- The moving rod of a small electric actuator with a 140 mm stroke. Eight a year.
- At its rear, the datum, it is screwed to a ball nut's nose: M6 × 0.5, 9 mm long.
- The actuator's screw, 4 mm in diameter, comes through that nut. With the rod drawn in, it reaches 140 mm past the datum.
- At the front a tip is screwed in by an M6 stud 8 mm long; its collar is 8 mm across.
- The rod slides through a nylon guide with an 8.1 mm bore.
- It pushes and pulls with 200 N, and 600 N at its peak.
- Indoors, lightly greased.

When the rod is drawn in, the screw has to go somewhere, and the only place is inside it. So this is a tube. A 5 mm bore gives the 4 mm screw 0.5 mm all round, and an 8 mm outside suits the guide.

The length comes from the closed position: 140 mm of screw, 8 mm of tip stud and 0.5 mm between them make 148.5 mm.

Both ends are tapped in the tube's own wall, which saves separate end pieces. The threads are 10.5 mm deep, longer than either stud. The weakest section is there, with 1 mm of wall outside the M6 thread, or 22 mm². At 600 N that is 27 MPa, a tenth of what 6061-T6 can take, so steel would only add weight. The rod is cut from drawn tube, drilled out at the rear to 5.5 mm, 12 mm deep, for the fine thread, tapped, and chamfered by 0.3 mm at the ends. The front's M6 thread is cut straight into the 5 mm bore.

CAD program (build123d, mm):

```python
"""Diagonal push rod."""

from functools import cache
from build123d import *

PITCH = {2: 0.4, 3: 0.5, 4: 0.7, 5: 0.8, 6: 1, 8: 1.25, 10: 1}  # coarse threads, but M10 is fine
STROKE = {"diagonal": 140, "lower": 125, "upper": 100}  # three kinds of actuator; this rod is for the first
NUT_NOSE_PITCH = 0.5
PUSH_ROD_D, PUSH_ROD_BORE, PUSH_ROD_THREAD = 8, 5, 10.5  # bore and threads
TIP_STUD = 8
PUSH_ROD_L = {kind: stroke + TIP_STUD + 0.5 for kind, stroke in STROKE.items()}  # drawn in, the tip's stud stays clear of the screw's end


def half_section(points):
    """A turned piece's section from (radius, z) points, for revolving about z."""
    with BuildSketch(Plane.XZ) as section:
        Polygon(*points, align=None)
    return section.sketch


@cache
def tapped(d, thread, depth, lead=0.3, pitch=None):
    """A blind tapped hole that runs down from z = 0, with its lead-in."""
    core = round(d - (pitch or PITCH[d]), 1) / 2
    with BuildPart() as hole:
        revolve(half_section([(0, 0), (d / 2 + lead, 0), (d / 2, -lead), (d / 2, -thread), (core, -thread), (core, -depth), (0, -depth - 0.6 * core)]), Axis.Z)
    return hole.part


def sleeve(outside, bore, length, edge):
    with BuildPart() as ring:
        with BuildSketch():
            Circle(outside / 2)
            Circle(bore / 2, mode=Mode.SUBTRACT)
        extrude(amount=length)
        if edge:
            chamfer(ring.edges().filter_by(GeomType.CIRCLE).group_by(SortBy.RADIUS)[-1], edge)
    return ring.part


kind = "diagonal"

length = PUSH_ROD_L[kind]
with BuildPart() as rod:
    add(sleeve(PUSH_ROD_D, PUSH_ROD_BORE, length, 0.3))
    with Locations(Rot(180, 0, 0)):
        add(tapped(6, PUSH_ROD_THREAD, PUSH_ROD_THREAD + 1.5, 0.15, NUT_NOSE_PITCH), mode=Mode.SUBTRACT)  # M6 x 0.5 for the nut
    with Locations((0, 0, length)):
        add(tapped(6, PUSH_ROD_THREAD, PUSH_ROD_THREAD + 1.5, 0.15), mode=Mode.SUBTRACT)  # M6 for the tip

result = rod.part
```
